This part drives and carries one wheel of a crawler's wheel pair; we need 100 a year. Peak torque is 1.75 N m, and silt and water get everywhere.

All z values run outward from the robot's middle. The driving gear has 24 teeth, module 0.6, is 25.8 mm from the axle and meshes at z 9.9 to 13.2. The other wheel's gear ends at z 9.6 and turns separately. Its axle has a 4 mm tip, z 9.9 to 13.9, for a 4×9×4 bearing that keeps the two wheels in line. The pipe's wall squeezes the wheels together with about 20 N, which a 5 mm shoulder behind the tip, at z 9.9, takes from this bearing's inner ring. A second bearing, 6×13×5, sits in a cap on a side plate, at z 24.5 to 29.5; the plate starts at z 22 with an 11 mm hole.

A rubber tyre, 34 mm bore and 5.5 mm wide, belongs at z 14.5 to 20. The wheel's hub has a 5 mm hexagon socket from z 31.4 to 36.9 and is pulled on by an M3 screw. Its flange presses the wheel's disc, z 31.3 to 32.8, against a sleeve of 6 mm bore, z 29.5 to 31.3, which stands on the second bearing's inner ring. The housing leaves radius 19.8 round the gear.

Gear, tyre seat and stub axle share one axis and one torque, so I make them in one piece, turned from 7075, hobbed and anodised against silt. Separate parts would need a joint in very little length.

At 25.8 mm from a 24-tooth gear, module 0.6 gives 62 teeth and 38.4 mm over the tips. 1.75 N m at the 18.6 mm pitch radius is 94 N, about 110 MPa in the tooth root over the 3.3 mm mesh.

The inside is hollowed to a 1.5 mm web and a 12 mm hub. The hub is bored for the small bearing, and the tyre's rim keeps 1.5 mm. A step at z 13.5 to 14.5 gives the tyre a shoulder.

The stub is 7.8 mm thick up to z 24.5, where it steps to 6 mm and locates the outer bearing. From z 31.1 it is a hexagon 4.97 mm across with an M3 thread in its end. It stops at z 36.6, 0.3 mm short of the socket's floor, so that the screw clamps the hub.

CAD program (build123d, mm):

```python
"""Toothed ring, in one with its wheel's stub axle: the cap's bearing locates it, and the small bearing in its hub stands against the shoulder behind the other axle's tip."""

from math import acos, cos, degrees, pi, radians, sin, tan
from build123d import *

EDGE, LEAD_IN = 0.4, 0.3
M2 = 2
M2_CORE = 1.6
TAP_RUN = 0.35
M3 = 3
M3_CORE = 2.5
CAP_FACE = 30.5
CAP_LIP = 1
CAP_BEARING = (6, 13, 5)
PILOT_BEARING = (4, 9, 4)
SHOULDER = 2
BEARING_END = CAP_FACE - CAP_LIP
CAP_BEARING_Z = BEARING_END - CAP_BEARING[2]
SLEEVE_D = 7.8
SLEEVE_L = 1.8
SLIP, PRESS = 0.03, 0.01  # play of a slip fit, taken off the shaft; seats of bearings are bored so much under size, down to a shoulder
MODULE, RING_TEETH, RING_Z, RING_W, RING_GAP = 0.6, 62, 6, 3.6, 0.3  # two rings side by side, one for each wheel
RING_STEP = RING_W + RING_GAP
BACKLASH = 0.05
SHAFT_D = 6
HEX = 5
RING_HUB_D, RING_RECESS_D, RING_WEB = 12, 31, 1.5
TYRE_BORE, TYRE_Z, TYRE_W = 34, 14.5, 5.5
STAR_Z = BEARING_END + SLEEVE_L
AXLE_END = 36.6


def polar(r, angle, centre=(0, 0)):
    return (centre[0] + r * cos(radians(angle)), centre[1] + r * sin(radians(angle)))


def level(z):
    return Plane.XY.offset(z)


def outline(*points):
    """A face through (x, y) and (x, y, corner radius)."""
    with BuildSketch() as face:
        with BuildLine():
            FilletPolyline(*[p[:2] for p in points], radius=[p[2] if len(p) > 2 else 0 for p in points], close=True)
        make_face()
    return Sketch([f if f.normal_at().Z > 0 else -f for f in face.faces()])


def turned(*profile):
    """A half section (radius, z), to be revolved about Z."""
    return Plane.XZ * outline(*profile)


def bore(points, d, z, depth, mouth=0):
    """Holes from level z, up for a positive depth and down for a negative one; mouth is the diameter of a 90 degree sink."""
    way = 1 if depth > 0 else -1
    top = [(mouth / 2, 0), (d / 2, way * (mouth - d) / 2)] if mouth else [(d / 2, 0)]
    tool = Solid.revolve(turned((0, 0), *top, (d / 2, depth), (0, depth)).face(), 360, Axis.Z)
    return [tool.moved(Pos(*p, z)) for p in points]


def tapped(points, z, depth, d=M2, core=M2_CORE):
    """Blind tapped holes: the thread to that depth, and the drill a little further."""
    way = 1 if depth > 0 else -1
    end = depth + way * TAP_RUN * d
    tool = Solid.revolve(turned((0, 0), (d / 2, 0), (d / 2, depth), (core / 2, depth), (core / 2, end), (0, end)).face(), 360, Axis.Z)
    return [tool.moved(Pos(*p, z)) for p in points]


def cut(*tools):
    add([t for group in tools for t in group], mode=Mode.SUBTRACT)


def half_tooth(teeth, module, r, thinning):
    """Half the angle, in radians, of a 20 degree involute tooth at radius r."""
    pitch_r, involute = module * teeth / 2, lambda a: tan(a) - a
    base = pitch_r * cos(radians(20))
    return (pi * module / 2 - thinning) / (2 * pitch_r) + involute(radians(20)) - involute(acos(min(base / r, 1)))


def toothed(teeth, flank):
    """A gear's outline from three (radius, half angle) points of one flank, root to tip."""
    with BuildSketch() as face:
        with BuildLine():
            for k in range(teeth):
                mid, step = 360 * k / teeth, 360 / teeth
                rise, fall = ([polar(r, mid + side * degrees(a)) for r, a in flank] for side in (-1, 1))
                ThreePointArc(*rise)
                Line(rise[-1], fall[-1])
                ThreePointArc(*fall[::-1])
                Line(fall[0], polar(flank[0][0], mid + step - degrees(flank[0][1])))
        make_face()
    return face.sketch


def spur_outline(teeth):
    radii = [MODULE * (teeth / 2 + k) for k in (-1.25, 0, 1)]
    return toothed(teeth, [(r, half_tooth(teeth, MODULE, r, BACKLASH)) for r in radii])


JOURNAL, HEX_START = (SHAFT_D - SLIP / 3) / 2, STAR_Z - 0.2
RING_TOP, NEAR_RING_Z, RING_RIM = RING_Z + RING_W, RING_Z + RING_STEP, TYRE_Z + TYRE_W
NEAR_RING_TOP = RING_TOP + RING_STEP


def hexagon_relief(z, length, across=HEX - SLIP):
    """What is milled off a round shaft to leave a driving hexagon."""
    with BuildPart() as relief:
        with BuildSketch(level(z)):
            Circle(SHAFT_D)
            RegularPolygon(across / 2, 6, major_radius=False, mode=Mode.SUBTRACT)
        extrude(amount=length)
    return relief.solids()


AXLE_THREAD = 5.6
SHAFT_CHAMFER = 0.6


def ring_recess():
    with BuildSketch() as recess:
        Circle(RING_RECESS_D / 2)
        Circle(RING_HUB_D / 2, mode=Mode.SUBTRACT)
    return recess.sketch


RING_PROFILE = [(JOURNAL - SHAFT_CHAMFER, AXLE_END), (JOURNAL, AXLE_END - SHAFT_CHAMFER), (JOURNAL, CAP_BEARING_Z), (SLEEVE_D / 2, CAP_BEARING_Z), (SLEEVE_D / 2, RING_RIM + 1), (SLEEVE_D / 2 + 1, RING_RIM),
                (TYRE_BORE / 2 - EDGE, RING_RIM), (TYRE_BORE / 2, RING_RIM - EDGE), (TYRE_BORE / 2, TYRE_Z), (TYRE_BORE / 2 + 0.6, TYRE_Z), (TYRE_BORE / 2 + 0.6, NEAR_RING_TOP)]
PILOT_WAY = PILOT_BEARING[1] - SHOULDER

with BuildPart() as ring:
    extrude(level(NEAR_RING_Z) * spur_outline(RING_TEETH), RING_W)
    revolve(turned((0, AXLE_END), *RING_PROFILE, (0, NEAR_RING_TOP)), Axis.Z)
    extrude(level(NEAR_RING_Z) * ring_recess(), RING_RIM - RING_WEB - NEAR_RING_Z, mode=Mode.SUBTRACT)
    cut(bore([(0, 0)], PILOT_BEARING[1] - PRESS, NEAR_RING_Z, PILOT_BEARING[2], PILOT_BEARING[1] + 2 * LEAD_IN), bore([(0, 0)], PILOT_WAY, NEAR_RING_Z, RING_RIM - RING_WEB - NEAR_RING_Z))
    cut(hexagon_relief(HEX_START, AXLE_END), tapped([(0, 0)], AXLE_END, -AXLE_THREAD, M3, M3_CORE))

result = ring.part
```
